- Frames the opening of an underwater valve housing and seats its lid.
- Datum: centre of the opening; x across, y to the rear.
- The housing is a welded box. Side walls: 8 mm, inner faces at x ±180. Rear wall: inner face at y 230. The sloping front wall ends near y −232. Welding pulls the box out of flat.
- Lid: flat plate 416 × 526 × 6, corners of 15. Its M8 bolts stand at x ±197, y 0, ±125 and ±250, and at x ±65.7, y ±250.
- The lid has no groove; the joint must stay tight in 10 m of water, with the air inside 0.2 bar over the water.
- The box has no ledge for a machine's clamps.
- Sling lugs stand beside it at y ±6, from x ±220 outwards.
- 60 a year.

A seat that is flat before welding won't be flat after it, so the frame goes on with stock. I laser-cut it from 12 mm S235 and face it to 10 on the finished box.

To hold the box, four ears with 9 mm holes stand at x ±226, y ±100, outside the walls and clear of the sling lugs. The cutter passes between them over a width of 418, so the ears keep their 12 mm.

The opening is 360 × 460, level with the side and rear walls inside. A groove 5.2 wide and 3 deep takes a 4 mm O-ring cord, and the lid closes metal to metal, which fixes the squeeze at 1 mm. The groove leaves 3.9 mm of land to the opening at the sides, and as much to the bolt holes.

Inside the cord, 0.02 × 373 × 476 = 3.6 kN lifts the lid, or 250 N for each of the 14 bolts. They screw into threads through the full 10 mm.

The part in CadQuery (millimetres):

```python
"""Housing flange. Faced between its ears and grooved after welding; the lid closes on it metal to metal."""

import cadquery as cq


def row(pitch, count):
    return [pitch * (k - (count - 1) / 2) for k in range(count)]


def grid(pitch_x, pitch_y, count_x=2, count_y=2):
    return [(x, y) for x in row(pitch_x, count_x) for y in row(pitch_y, count_y)]


M8, M8_CLEAR = 8, 9
EDGE_BREAK = 0.3  # brushed onto cut edges that a hand meets, where the piece is too long for the tumbler
INSIDE_X = 180
LID_W = 416
LID_L = 526
LID_R = 15
OPENING_L = 460
FLANGE_T, FLANGE_STOCK = 10, 2
EAR_HOLES, EAR_R, FACED_W = grid(452, 200), 16, LID_W + 2  # four ears outside the walls hold the welded housing on the mill, and stay
GASKET_LOOP = (373, 476, 12)
GASKET_GROOVE_W = 5.2
GASKET_GROOVE_DEPTH = 3
LID_BOLT_X, LID_BOLT_Y = 394, 500
LID_BOLTS = grid(LID_BOLT_X, LID_BOLT_Y / 4, 2, 5) + grid(LID_BOLT_X / 3, LID_BOLT_Y)


def rounded_rect(width, length, r):
    return cq.Sketch().rect(width, length).vertices().fillet(r).reset()


def gasket_line(out=0):
    """The middle of the lid's cord ring, or a line so far outside it."""
    width, length, r = GASKET_LOOP
    return rounded_rect(width + 2 * out, length + 2 * out, r + out)


brushed = True

blank_t = FLANGE_T + FLANGE_STOCK
opening = cq.Workplane("XY").placeSketch(rounded_rect(2 * INSIDE_X, OPENING_L, 4)).extrude(blank_t)
facing = (
    cq.Workplane("XY")
    .box(FACED_W, LID_L, FLANGE_STOCK, centered=(True, True, False))
    .translate((0, 0, FLANGE_T))
)

flange = (
    cq.Workplane("XY")
    .placeSketch(rounded_rect(LID_W, LID_L, LID_R))
    .extrude(blank_t)
    .pushPoints([(0, y) for x, y in EAR_HOLES if x > 0])
    .slot2D(2 * EAR_HOLES[-1][0] + 2 * EAR_R, 2 * EAR_R)
    .extrude(blank_t)
    .cut(opening)
    .pushPoints(EAR_HOLES)
    .circle(M8_CLEAR / 2)
    .cutBlind(blank_t)
    .cut(facing)
)


def at_ear_foot(edge):
    """The inner corner where the faced seat meets an ear."""
    c = edge.Center()
    return abs(c.z - FLANGE_T) < 0.001 and abs(c.x) > FACED_W / 2 - 0.001


if brushed:
    flange = flange.edges("not |Z").filter(lambda e: not at_ear_foot(e)).chamfer(EDGE_BREAK)

seat = cq.Workplane("XY", origin=(0, 0, FLANGE_T))
groove = (
    seat.placeSketch(gasket_line(GASKET_GROOVE_W / 2))
    .extrude(-GASKET_GROOVE_DEPTH)
    .cut(
        cq.Workplane("XY", origin=(0, 0, FLANGE_T))
        .placeSketch(gasket_line(-GASKET_GROOVE_W / 2))
        .extrude(-GASKET_GROOVE_DEPTH)
    )
)
flange_taps = cq.Workplane("XY").pushPoints(LID_BOLTS).circle(M8 / 2).extrude(FLANGE_T)

result = flange.cut(groove).cut(flange_taps)
```
